Both aiming joints of the water cannon need a hollow rotating core; 200 a year. Heights are from the housing's inlet face, along the flow.

Water passes through a 76 mm bore at up to 16 bar. The inlet end turns in an O-ring at −10 mm, in an 84 mm bore that is 16 mm deep. Two ball bearings, 85 × 110 × 13 mm, start at 5 and 46 mm. The outlet end carries an elbow with an M84 × 1.5 socket, 16 mm deep, from 59 mm on.

Midway between the bearings, at 32 mm, a single-start right-hand worm crosses at right angles, 66.25 mm from the axis: module 2.5, 30 mm pitch diameter, lead angle 4.8°. It must turn the core through 90°, with up to 130 Nm.

The recoil bends the outlet end with 400 Nm. Some water seeps past the O-ring.

Seal, bearings, worm drive and elbow all meet on one tube. A separate worm wheel would need a key or a press fit on a thin wall, so I cut the teeth on the spindle itself.

The worm fixes the wheel: (2 × 66.25 − 30) / 2.5 = 41 teeth, with a 4.8° right-hand helix. The face is 24 mm wide. At 130 Nm the teeth carry 130 / 0.05125 = 2.5 kN.

Stainless 420 resists the seepage and can be hardened, which O-ring and teeth both need. The piece is turned from hollow bar, hobbed and hardened to 48 HRC; then nose and bearing seats are ground. The nose is 83.8 mm, with a taper to lead it into the O-ring. Shoulders of 92 mm beside the teeth locate the bearings.

The weakest section is the relief behind the M84 thread, 81.6 mm outside. Bending gives 400 Nm / 13,200 mm³ = 30 MPa, and the water's thrust adds 8.9 kN / 693 mm² = 13 MPa.

The model, in CadQuery:

```python
"""Spindle. The worm's wheel is a helical gear that is cut on it and hardened. It runs in EP grease, with up to 2.5 kN on its teeth."""

import cadquery as cq
from math import acos, atan, cos, degrees, pi, radians, sin, tan


def polar(r, angle):
    return r * cos(radians(angle)), r * sin(radians(angle))


NIP = 0.012  # mean interference of bearing rings
WATER_BORE = 76  # a 3 inch water way from riser to barrel
SWIVEL_L = 64
SWIVEL_BEARING, SWIVEL_BEARINGS, SPINDLE_SHOULDER = (85, 110, 13), (5, 46), 92  # 61817
SWIVEL_SEAT = SWIVEL_BEARINGS[1] + SWIVEL_BEARING[2]
SEAL_BORE = 84
SEAL_DEPTH = 16
SPINDLE_NOSE = SEAL_BORE - 0.2
MODULE = 2.5
WHEEL_TEETH = 41
WHEEL_FACE = 24
BACKLASH = 0.3
WORM_D = 30
LEAD_ANGLE = degrees(atan(MODULE / WORM_D))
WHEEL_FACES = ((SWIVEL_L - WHEEL_FACE) / 2, (SWIVEL_L + WHEEL_FACE) / 2)
SOCKET_THREAD = 84
SOCKET_L = 16


def wheel_teeth(z):
    """Involute teeth in the plane z, turned along their helix; a tooth lies on +x at mid face."""
    pitch_r, pressure = MODULE * WHEEL_TEETH / 2, radians(20)
    involute = lambda angle: tan(angle) - angle
    half = lambda r: degrees((pi * MODULE / 2 - BACKLASH) / (2 * pitch_r) + involute(pressure) - involute(acos(pitch_r * cos(pressure) / r)))
    radii = (pitch_r - 0.9 * MODULE, pitch_r, pitch_r + MODULE)
    twist, step = degrees((z - SWIVEL_L / 2) * tan(radians(LEAD_ANGLE)) / pitch_r), 360 / WHEEL_TEETH
    teeth = cq.Workplane("XY", origin=(0, 0, z)).moveTo(*polar(radii[0], twist - half(radii[0])))
    for middle in (twist + k * step for k in range(WHEEL_TEETH)):
        rise, fall = [[polar(r, middle + side * half(r)) for r in radii] for side in (-1, 1)]
        teeth = (
            teeth.threePointArc(rise[1], rise[2])
            .lineTo(*fall[2])
            .threePointArc(fall[1], fall[0])
            .threePointArc(polar(pitch_r - 1.22 * MODULE, middle + step / 2), polar(radii[0], middle + step - half(radii[0])))
        )
    return teeth.close().val()


def spindle_blank(edge=0.5):
    """Nose with a lead-in for the O-ring, a bearing's seat on each side of the wheel, and the thread for an elbow."""
    start, end = 1 - SEAL_DEPTH, SWIVEL_SEAT + SOCKET_L
    bore, nose, seat = WATER_BORE / 2, SPINDLE_NOSE / 2, (SWIVEL_BEARING[0] + NIP) / 2
    shoulder, thread = SPINDLE_SHOULDER / 2, SOCKET_THREAD / 2
    low, high = SWIVEL_BEARINGS[0] + SWIVEL_BEARING[2], SWIVEL_BEARINGS[1]
    return (
        cq.Workplane("XZ")
        .polyline([
            (bore + edge, start),
            (nose - 1, start),
            (nose, 3.5 - SEAL_DEPTH),
            (nose, 3),
            (seat, SWIVEL_BEARINGS[0]),
            (seat, low),
            (shoulder - edge, low),
            (shoulder, low + edge),
            (shoulder, high - edge),
            (shoulder - edge, high),
            (seat, high),
            (seat, SWIVEL_SEAT - 1),
            (thread, SWIVEL_SEAT - 0.5),
            (thread - 1.2, SWIVEL_SEAT - 0.5),
            (thread - 1.2, SWIVEL_SEAT + 2.5),
            (thread, SWIVEL_SEAT + 2.5),
            (thread, end - edge),
            (thread - edge, end),
            (bore + edge, end),
            (bore, end - edge),
            (bore, start + edge),
        ])
        .close()
        .revolve(360, (0, 0, 0), (0, 1, 0))
    )


wheel = cq.Workplane(obj=cq.Solid.makeLoft([wheel_teeth(z) for z in WHEEL_FACES], True))
wheel = wheel.cut(cq.Workplane("XY").circle(SEAL_BORE / 2).extrude(SWIVEL_L))

result = spindle_blank().union(wheel)
```
